If control of a robot's elbow fails, the outer arm arrives at its end stop with 29 J, and this part, fixed under that arm 134 mm from the elbow axis, must absorb nearly all of it once and may then be replaced. Measured down from the arm's underside, the flank it strikes begins at 12 mm and leans out by 11° from there down; a urethane cone with a 21 mm bore, 28 mm across at its top and 24 at its tip, is bonded round it from 5 to 19 mm and takes the first 1 J. The arm's aluminium floor is 6 mm thick there, with a 16 mm hole and a 26 mm spot face inside; after steel meets the flank only about 3 mm of travel remains, and 400 pegs are made a year.

A rigid pin would pass the blow on to the thin floor, so the peg has a part that yields. Below a 28 mm flange, 5 mm thick, comes a neck 12 mm in diameter and 8 long, then a head of 20.9 mm that meets the flank and fills the cone's bore.

With about 500 MPa in C45 the neck yields at 12³ / 6 x 500 = 144 N m. The leaning flank meets the head's lower end, 13.5 mm from the neck's root, so the force is about 11 kN, and up to 14 as the steel hardens. Bending by 11° absorbs 144 x 0.192 = 28 J in about 2.6 mm. That uses nearly all the travel there is, so it must be tested.

A 16 mm spigot takes the shear in the floor. An M12 stud holds the flange against it: tipping about the flange's chamfered edge asks at most 14 x 18.5 / 13.5 = 19.2 kN, under the 21 kN that 50 N m gives. A relief behind the thread lets the nut seat fully. The peg is turned from bar in one piece and blackened.

The part in build123d (millimetres):

```python
"""J2 stop peg."""

import math
from types import SimpleNamespace as Sizes
from build123d import *

PILOT_PLAY, BODY_PLAY = 0.03, 0.12  # taken off the diameter of the J1 peg, and off that of this peg's spigot
J1_PEG = Sizes(x=86, d=22, h=23, inside=55, m=6, tap=13)  # the shoulder's peg, a solid pin in the inner arm; not drawn here
J2_PEG = Sizes(x=134, d=28, tip=24, h=19, flange=5, head=21, neck_d=12, neck=8, root=0.8,
               spigot_d=16, spigot=5.5, m=12, relief=3, relief_d=9.6, stud=23)  # its steel head, the neck that bends in a runaway, its spigot through the arm's floor and its stud
GLUE_PLAY = 0.1


def outline(points, plane=Plane.XY, grow=0):
    """A closed sketch through (x, y) or (x, y, corner radius)."""
    with BuildSketch() as sketch:
        with BuildLine():
            Polyline(*[p[:2] for p in points], close=True)
        make_face()
        for p in points:
            if len(p) > 2 and p[2]:
                fillet(sketch.vertices().sort_by_distance((*p[:2], 0))[0], p[2])
        if grow:
            offset(amount=grow, kind=Kind.INTERSECTION)
    return plane * sketch.sketch


def chamfered(points):
    """The corners of a half section (r, z) or (r, z, chamfer), with each chamfer drawn out."""
    drawn = []
    for before, p, after in zip(points[-1:] + points[:-1], points, points[1:] + points[:1]):
        if len(p) == 2:
            drawn.append(p)
        else:
            drawn += [tuple(p[i] + (q[i] - p[i]) * p[2] / math.dist(p[:2], q[:2]) for i in (0, 1)) for q in (before, after)]
    return drawn


def half_section(points):
    return outline(chamfered(points), Plane.XZ)


def peg_section(p, groove=True):
    """From the arm's underside down."""
    if p is J1_PEG:
        r = (p.d - PILOT_PLAY) / 2
        return [(0, p.h), (0, -p.inside), (r, -p.inside, 1), (r, p.h, 1)]
    r, spigot, thread_end, head = (p.head - GLUE_PLAY) / 2, (p.spigot_d - BODY_PLAY) / 2, -p.spigot - p.relief, p.flange + p.neck
    relief = [(p.m / 2, thread_end), (p.relief_d / 2, thread_end), (p.relief_d / 2, -p.spigot)] if groove else [(p.m / 2, -p.spigot)]
    neck = [(p.neck_d / 2, p.flange, p.root), (p.neck_d / 2, head), (r, head)] if groove else [(r, p.flange)]
    return [(0, p.h), (0, -p.stud), (p.m / 2, -p.stud, 1.2), *relief, (spigot, -p.spigot, 0.5), (spigot, 0),
            (p.d / 2, 0, 0.5), (p.d / 2, p.flange, 0.3), *neck, (r, p.h, 0.5)]


points = peg_section(J2_PEG)

with BuildPart() as piece:
    revolve(half_section(points), Axis.Z)

result = piece.part
```
